Inside each half of a waffle iron, four leads of up to 2 mm run from the rear toward the middle and must not touch the heater they cross. From the centre of the plate's rim plane, rear toward +y, the heater's rear run lies along y = 52 mm, a 6.5 mm tube at up to 280 °C whose far side is 21.75 mm behind the plane; M3 threads are offered at (±11, 88) on faces 24 mm behind it, M4 bosses about 8 mm across stand at (±24, 86.5), and the shell's floor is 29.5 mm behind. The leads enter at the rear wall, 19 mm behind the plane, within 5 mm of the middle, and begin to fan out once past the heater. A fifth lead, the shell's 2 mm earth, runs back from the middle to a tab on the shell's floor at (-62, 62); it crosses the heater's rear run about 20 mm off the middle and must not touch it either; 400,000 brackets a year.

A flat guard between tube and leads is enough, so this is 0.6 mm galvanised steel from a progressive die, tumbled to take the burrs off edges that leads may touch.

Screwed to the 24 mm faces, it passes 2.25 mm behind the tube and leaves 4.9 mm to the shell's floor for 2 mm leads.

The leads enter higher than the sheet and have to get behind it. A notch 14 mm wide between the two screw ears lets them through. The ears end at x = ±17, inside the M4 bosses.

Toward the front the sheet widens to 64 mm, where the leads start to spread and the shell's earth lead crosses back over the tube. There its edge is bent 90 degrees toward the plate with an inside radius of 0.8 mm. The lip screens about half of the tube's inner side, stiffens the free edge and gives the leads a rounded corner to lie on.

CAD program (CadQuery, mm):

```python
"""Bracket. z = 0 is the sheet's face on the screw faces, 24 mm behind the plate's rim plane; +z points to the plate."""

import cadquery as cq

STUD_FIRST, STUD_PITCH = (18.2, 19), (20.6, 22)
LOOP_Y = STUD_FIRST[1] + 1.5 * STUD_PITCH[1]
BRACKET_SCREWS = [(11, 88), (-11, 88)]
CLEAR_3 = 3.4
BRACKET_T, BRACKET_R, BRACKET_FRONT, BRACKET_LIP = 0.6, 0.8, LOOP_Y - 10, 6
BRACKET_HALF = [(32, BRACKET_FRONT + 6), (17, 84), (17, 94), (7, 94), (7, 77)]


def mirrored(*corners):
    """The corners of the +x half, then those of the other."""
    return [*corners, *[(-x, y) for x, y in reversed(corners)]]


def bent_lip(width, lip, t, r):
    """The edge of a strip that lies under z = 0, bent up at y = 0."""
    return (
        cq.Workplane("YZ")
        .moveTo(r + 1, 0)
        .lineTo(r, 0)
        .tangentArcPoint((0, r), relative=False)
        .lineTo(0, lip - t)
        .lineTo(-t, lip - t)
        .lineTo(-t, r)
        .tangentArcPoint((r, -t), relative=False)
        .lineTo(r + 1, -t)
        .close()
        .extrude(width / 2, both=True)
    )


half = BRACKET_HALF[0][0]
plate = (
    cq.Workplane("XY")
    .polyline(mirrored((half, BRACKET_FRONT + BRACKET_R), *BRACKET_HALF))
    .close()
    .extrude(-BRACKET_T)
    .edges("|Z")
    .edges("not <Y")
    .fillet(1.5)
    .faces(">Z")
    .workplane(origin=(0, 0, 0))
    .pushPoints(BRACKET_SCREWS)
    .hole(CLEAR_3)
)
lip = bent_lip(2 * half, BRACKET_LIP, BRACKET_T, BRACKET_R).translate((0, BRACKET_FRONT, 0))

result = plate.union(lip)
```
